- Closes the top of a 120 mm ball-shaped toy and carries its key panel; a child leans on it with 100 N. Datum: ball centre; x right, y forward, z up; mm.
- Body shells: inner radius 58. Their rim is 37.5 up in the middle and falls 10° to the right, and 1° toward front and back; a side wall stands at x 45.5. Four ribs, 1.2 thick, offer support at x ±33, tops at 41.2 (left) and 29.6 (right).
- Key panel: 52 wide, underside radius 57.9, with 5.4 bosses at (±17, ±17), screwed from below through a circuit board whose top is at 42.
- Through it pass four keys with 15.2 flanges, 18 from the centre; a middle key with a 10.8 flange and crossed bars; and a light window with a 10.4 foot at (15, 29). Under the panel, collars round these keys, 15.4 and 11.6 wide, reach down to radius 55.5; guide ribs, 1 wide, stand in line with the bars, 9.4 to 11.1 from the centre.
- Speaker plate: top at 35.7, centre (28.5, 0), screws (30, ±19). Its sound must get out without leaking inside.
- Face, in front below the rim: two sensor tubes, 8.4 wide, at x 3 and −8.7, 31 up; shell bosses, 5.4 wide, at x ±19, 28.2 up.
- Quantity: 60,000 yearly.

The lean and the many holes decide the material: polycarbonate, moulded 1.8 mm thick, stays tough round openings. The outside radius is 57.85 mm, so the edge slips under the shells and runs up to 3.5 mm below their rim, which traps it.

Notches 1.8 mm wide and 1.5 mm deep drop over the four ribs. In a central lean they carry 25 N each, at most 12 MPa on 1.2 × 1.8 mm, and their 0.3 mm of play a side lets the cap turn by only about half a degree.

The panel's bosses stand in 5.8 mm wells, whose 1.6 mm floors are clamped between boss and board. Key holes are only just wider than the panel's collars, 15.7 mm and 12 mm, so that the cap backs the panel between them.

For the speaker a closed duct runs down to its plate. The duct's flat side at x 26.5 clears the right key's flange by about 0.8 mm after draft. Nine 2 mm holes let the sound out.

CAD program (OpenSCAD, mm):

```openscad
// Cap.

$fn = 96;
BALL_FN = 180;
eps = 0.01;

WALL = 2; // shells
THIN = 1.6; // inner pieces
DRAFT = 1; // degrees, on outer walls
FINE = 0.6; // degrees, on deep ones
GAP = 0.2; // a side, round keys and windows
PILOT = 2.1;
CLEAR = 2.9;
BOSS = 5.4;
WELL = 5.8;
WELL_BOSS = 8.6;
SPEAKER_D = 28; // outside diameter
R = 60;
R_IN = R - WALL;
RIM_Z = 37.5;
RIM_TILT = 10; // the shells' rim falls to the right
EAR_X = 45.5;
RIB_T = 1.2;
CAP_R = R_IN - 0.15;
CAP_WALL = 1.8;
CAP_FLANGE = 3.5;
CAP_NOTCH = 1.5;
LEDGE_X = 33;
// the shells' ribs stand in notches in the cap's edge, which keep it from turning
LEDGE_NOTCH = 1.5; // deep
LEDGE_PLAY = 0.3; // a side
LEDGE_FLARE = 5; // degrees
STRIP_W = 52;
KEY_D = 13;
KEY_OFF = 18;
START_D = 8.6;
SPOKE_W = 1.4;
KEY_SPOTS = [[0, KEY_OFF], [-KEY_OFF, 0], [0, -KEY_OFF], [KEY_OFF, 0]];
LIGHT_AT = [15, 29];
LIGHT_D = 8.2;
GRILLE_X = 29.5;
GRILLE_STEP = 4.3;
GRILLE_PITCH = 5;
GRILLE_D = 2;
TOP_Z = 42; // upper face of the top board
TOP_SCREWS = [for (i = [-1, 1], j = [-1, 1]) [i * 17, j * 17]];
SPEAKER_AT = [28.5, 0];
SPEAKER_Z = 33.5;
SPEAKER_OPEN = 24.4;
SPEAKER_SCREWS = [[30, -19], [30, 19]];
BAFFLE_T = 2.2;
DUCT_X = 26.5;
BAFFLE_Z = SPEAKER_Z + BAFFLE_T;
MIDDLE = [[0, 0]];

// How high a ball of that radius stands at that distance from its axis.
function rise(radius, across) = sqrt(radius * radius - across * across);

module globe(radius) {
    sphere(radius, $fn = BALL_FN);
}

// All that lies on one side of a plane.
module beyond(point, way) {
    translate(point)
        rotate([0, acos(way[2] / norm(way)), atan2(way[1], way[0])])
            translate([-4 * R, -4 * R, 0])
                cube([8 * R, 8 * R, 4 * R]);
}

// Bosses, pins or holes: d across at z0, widening by the draft toward z1.
// They start lower by "under", on the same slope.
module posts(spots, z0, z1, d, degrees = 0, under = 0) {
    for (spot = spots)
        translate([spot[0], spot[1], z0 - under])
            cylinder(h = z1 - z0 + under,
                     r1 = d / 2 - under * tan(degrees),
                     r2 = d / 2 + (z1 - z0) * tan(degrees));
}

// A block or pocket: w by h, from z0 to z1.
module pad(spot, z0, z1, w, h) {
    translate([spot[0] - w / 2, spot[1] - h / 2, z0])
        cube([w, h, z1 - z0]);
}

// Chamfers the mouths of holes that run up from z.
module lead_in(spots, z, d, size = 0.3) {
    for (spot = spots)
        translate([spot[0], spot[1], z - size])
            cylinder(h = 2 * size, r1 = d / 2 + 2 * size, r2 = d / 2);
}

// Holes for thread-forming screws.
module pilots(spots, z0, z1) {
    posts(spots, z0, z1, PILOT, -FINE);
    lead_in(spots, z0, PILOT);
}

// Pilot holes cored as far as a ball of that radius, so that the skin over them doesn't sink.
module wall_pilots(spots, z0, radius) {
    for (spot = spots)
        pilots([spot], z0, round(10 * rise(radius, norm(spot) + PILOT / 2)) / 10);
}

// The floors of the cap's notches: x and z.
function ledge_seats() = [
    for (x = [-LEDGE_X, LEDGE_X])
        [x, RIM_Z - CAP_FLANGE + LEDGE_NOTCH - x * tan(RIM_TILT)]
];

// All that lies above the shells' rim, or above a plane that far below it.
module above_rim(drop = 0) {
    beyond([0, 0, RIM_Z - drop], [tan(RIM_TILT), 0, 1]);
}

// They run along y, the way that the shells close.
module cap_notches() {
    depth = 2 * LEDGE_NOTCH;
    top = RIB_T / 2 + LEDGE_PLAY;
    bottom = top + depth * tan(LEDGE_FLARE);
    for (seat = ledge_seats())
        translate([seat[0], 0, seat[1]])
            rotate([90, 0, 0])
                linear_extrude(height = 3 * R, center = true)
                    polygon([[-bottom, -depth], [bottom, -depth], [top, 0], [-top, 0]]);
}

// A duct from the speaker's baffle to the grille, closed all round.
module duct() {
    difference() {
        intersection() {
            posts([SPEAKER_AT], BAFFLE_Z, R, SPEAKER_D - 0.6, FINE);
            beyond([DUCT_X, 0, BAFFLE_Z], [1, 0, tan(FINE)]);
        }
        intersection() {
            posts([SPEAKER_AT], BAFFLE_Z, R + 1, SPEAKER_OPEN, -FINE, under = eps);
            beyond([DUCT_X + RIB_T, 0, BAFFLE_Z], [1, 0, -tan(FINE)]);
        }
    }
}

module inside() {
    intersection() {
        union() {
            posts(TOP_SCREWS, TOP_Z, R, WELL_BOSS, DRAFT);
            posts(SPEAKER_SCREWS, BAFFLE_Z, R, BOSS, DRAFT);
            duct();
        }
        globe(CAP_R - CAP_WALL / 2);
    }
}

module skin() {
    difference() {
        intersection() {
            globe(CAP_R);
            above_rim(CAP_FLANGE);
        }
        globe(CAP_R - CAP_WALL);
        beyond([EAR_X - GAP, 0, RIM_Z - 8], [1, 0, tan(DRAFT)]);
        // room for the face's sensors
        difference() {
            pad([0, R - 15], 0, R, STRIP_W, 30);
            above_rim(CAP_NOTCH);
        }
        cap_notches();
    }
}

module cap() {
    difference() {
        union() {
            skin();
            inside();
        }
        posts(TOP_SCREWS, TOP_Z + THIN, R, WELL, DRAFT);
        posts(TOP_SCREWS, TOP_Z, R, CLEAR, under = eps);
        posts(KEY_SPOTS, TOP_Z, R, KEY_D + 2.7);
        posts(MIDDLE, TOP_Z, R, START_D + 3.4); // no wider, so that the cap backs the key panel between the keys
        for (turn = [0, 90])
            rotate([0, 0, turn])
                pad([0, 0], TOP_Z, R, 2 * KEY_OFF, SPOKE_W + 1);
        posts([LIGHT_AT], TOP_Z - 3, R, LIGHT_D + 2.8);
        grille = [
            for (row = [0:2], k = [row - 2:2 - row])
                [GRILLE_X + row * GRILLE_STEP, k * GRILLE_PITCH]
        ];
        posts(grille, TOP_Z - 3, R, GRILLE_D);
        wall_pilots(SPEAKER_SCREWS, BAFFLE_Z, CAP_R - 1.3);
    }
}

cap();
```
